Task: a cap that keeps a small, hot-running motor in its seat on a drone's arm, and guides its leads.

Sizes are in millimetres from the motor's axis, with z from the ground and x outward along the arm. The motor is 8.5 across and its upper end is at z 35.4. It stands in a round tower, 11 outside, that ends at z 32.1. Beside the tower, toward −x, a lead duct 7.2 wide reaches to x −9 and ends at the same height. Two leads leave the motor's end and turn down into it.

The plate round the tower has two through slots at ±72° from x, from 5.9 to 7.65 off the axis and 2.8 wide. The plate's underside is at z 27.8, and there is free space below.

Rotor blades can sag to z 39. Cooling air must get out. The cap comes off for repairs. 400,000 a year.

With slots in the plate and 400,000 to fit, the cap snaps on. Two legs, 2.4 mm wide and 1 mm thick, pass through the slots, and their barbs catch 0.5 mm under the plate. Each leg is 8.6 mm long, so springing in by 0.5 mm strains it 1.5 × 1 × 0.5 / 8.6² = 1.0%, which ABS takes. Pressing the barbs inward from below frees the cap.

The top is at z 38, 1 mm under the lowest blade. Two ribs inside end 0.2 mm above the motor. They don't press on it, but stop it if it creeps upward.

Toward the duct the round cap grows into a hood with a 45° roof, under which the leads turn down without a sharp bend. Three slots, cut through top and side, let the warm air out. In the mould, the cavity reaches down outside the legs to form the tops of the barbs, so no slide is needed. The core forms the gap between each leg and the cap's wall. Elsewhere the wall widens downward, which would trap the core here by 0.04 mm, so behind each leg it leans the other way, from radius 5.45 at z 36.2 to 5.41 at z 32.1.

CAD program (FreeCAD, mm):

```python
"""Motor cap."""

import math

import FreeCAD as App
import Part
from FreeCAD import Vector

RIB, LUG = 1, 1.2
DRAFT = 0.6
SLOPE = math.tan(math.radians(DRAFT))
POD_PLATE = 27.8
MODULE = 0.4
PINION_TEETH = 9
GEAR_TEETH = 71
MOTOR_X = -MODULE * (PINION_TEETH + GEAR_TEETH) / 2
MOTOR_D = 8.5
MOTOR_LONG = 20
MOTOR_FACE = 15.4
TOWER_D = 11
TOWER_TOP = 32.1
CAP_TOP = 38
WIRE_DUCT = (25, 3.6)
CLIP_TURNS, CLIP_R, CLIP_HALF, CLIP_ROOT, CLIP_CATCH, CLIP_BITE = (72, -72), 6.5, 1.2, 36.2, POD_PLATE - 0.2, 0.5  # the motor cap's legs
ORIGIN, X_AXIS, Z_AXIS = Vector(0, 0, 0), Vector(1, 0, 0), Vector(0, 0, 1)


def rect(x0, x1, y0, y1, r=0.0):
    return [(x0, y0, r), (x1, y0, r), (x1, y1, r), (x0, y1, r)]


def outline(plan, z, inset=0.0):
    """The wire at height z through corners (x, y, radius), with every side moved in by inset."""
    if sum(a[0] * b[1] - b[0] * a[1] for a, b in zip(plan, plan[1:] + plan[:1])) < 0:
        plan = plan[::-1]
    points, turns = [Vector(x, y, z) for x, y, _ in plan], []
    for k, here in enumerate(points):
        come, go = (here - points[k - 1]).normalize(), (points[(k + 1) % len(points)] - here).normalize()
        turn = math.atan2(come.cross(go).z, come.dot(go))
        inward = Z_AXIS.cross(come + go).normalize()
        corner = here + inward * (inset / math.cos(turn / 2))
        radius = max(plan[k][2] - math.copysign(1, turn) * inset, 0.2) if plan[k][2] else 0
        reach, bulge = radius * abs(math.tan(turn / 2)), math.copysign(radius / math.cos(turn / 2) - radius, turn)
        turns.append((corner - come * reach, corner + inward * bulge, corner + go * reach, radius))
    edges = []
    for (start, middle, end, radius), following in zip(turns, turns[1:] + turns[:1]):
        if radius:
            edges.append(Part.Arc(start, middle, end).toShape())
        edges.append(Part.makeLine(end, following[0]))
    return Part.Wire(edges)


def drafted(plan, z0, z1, inset=0.0, draft=1):
    """The plan drawn up from z0 to z1; it narrows on the way (draft 1) or widens (-1)."""
    end_inset = inset + draft * SLOPE * abs(z1 - z0)
    return Part.makeLoft([outline(plan, z0, inset), outline(plan, z1, end_inset)], True, True)


def post(d, z0, z1):
    """A round post or hole on the motor's axis, d across at z0, and drafted toward z1."""
    high = abs(z1 - z0)
    return Part.makeCone(d / 2, d / 2 - SLOPE * high, high, Vector(0, 0, z0), Vector(0, 0, 1 if z1 > z0 else -1))


def wire_duct():
    """The duct beside the tower; here x runs from the rotor's shaft, 16 mm outward of the motor's axis."""
    back, half = WIRE_DUCT
    return [(-back, -half, 1.7), (MOTOR_X, -half, 0), (MOTOR_X, half, 0), (-back, half, 1.7)]


HOOD = -WIRE_DUCT[0] - MOTOR_X
HOOD_PLAN = [(x - MOTOR_X, y, r) for x, y, r in wire_duct()]


def bevelled(hood, x, z):
    """The hood without its outer top corner, cut at 45 degrees through (x, z)."""
    corner = Part.makePolygon([Vector(x - 5, -10, z - 5), Vector(x + 5, -10, z + 5), Vector(x - 5, -10, z + 5), Vector(x - 5, -10, z - 5)])
    return hood.cut(Part.Face(corner).extrude(Vector(0, 20, 0)))


def cap_room():
    ceiling = CAP_TOP - RIB - 0.05
    room = bevelled(drafted(HOOD_PLAN, TOWER_TOP, ceiling, RIB + 0.1), HOOD + 1.3, CAP_TOP - 3.1)
    room = room.fuse(post(MOTOR_D + 0.25, TOWER_TOP, ceiling)).removeSplitter()
    for side in (1, -1):
        room = room.cut(drafted(rect(0.6, 0.6 + LUG, side * 2.6, side * 5), MOTOR_FACE + MOTOR_LONG + 0.2, ceiling, draft=-1))  # stop the motor if it creeps upward
    return room


def clip_profile():
    """A leg of the motor cap from the side: it leans out by its draft, and its barb catches under the pod's plate."""
    catch, lean, back = CLIP_CATCH, SLOPE * (CLIP_ROOT - CLIP_CATCH), CLIP_R + RIB
    barb = back + 0.15 + CLIP_BITE
    return [(5, CLIP_ROOT, 0), (CLIP_R, CLIP_ROOT, 0.4), (CLIP_R + 1.2 * lean, catch - 1.8, 0), (back - 0.2, catch - 1.8, 0), (barb, catch - 0.4, 0), (barb, catch, 0),
            (back + lean, catch, 0), (back, CLIP_ROOT + 0.2, 0), (back - 1.4, CLIP_ROOT + 1.6, 0), (5, CLIP_ROOT + 1.6, 0)]


def clip_gaps():
    """What the core takes off the cap's wall behind the legs; the wall narrows downward there, so that the core draws out."""
    gap = drafted(rect(5, CLIP_R, -CLIP_HALF - 0.1, CLIP_HALF + 0.1), TOWER_TOP, CLIP_ROOT)
    wall = post(TOWER_D - 0.1, CLIP_ROOT, TOWER_TOP)
    return [gap.rotated(ORIGIN, Z_AXIS, turn).cut(wall) for turn in CLIP_TURNS]


def make_motor_cap():
    """Its origin is on the motor's axis; the hood leads the wires into the duct."""
    cap = post(TOWER_D, TOWER_TOP, CAP_TOP)
    cap = cap.makeChamfer(0.5, [e for e in cap.Edges if e.CenterOfMass.z > CAP_TOP - 0.01])
    hood = bevelled(drafted(HOOD_PLAN, TOWER_TOP, CAP_TOP - 0.05, 0.1), HOOD, CAP_TOP - 3.1)
    cap = cap.fuse(hood).removeSplitter()
    for gap in clip_gaps():  # before the legs, so that it leaves them whole
        cap = cap.cut(gap)
    leg = Part.Face(outline(clip_profile(), -CLIP_HALF)).extrude(Vector(0, 0, 2 * CLIP_HALF))
    leg = leg.rotated(ORIGIN, X_AXIS, 90)
    for turn in CLIP_TURNS:
        cap = cap.fuse(leg.rotated(ORIGIN, Z_AXIS, turn)).removeSplitter()
    cap = cap.cut(cap_room())
    slot = drafted(rect(3.2, 7, -0.9, 0.9), TOWER_TOP + 1.2, CAP_TOP + 1, draft=-1)
    for angle in (0, 115, -115):
        cap = cap.cut(slot.rotated(ORIGIN, Z_AXIS, angle))  # cooling slots
    return cap.removeSplitter()


result = make_motor_cap()
Part.show(result)
```
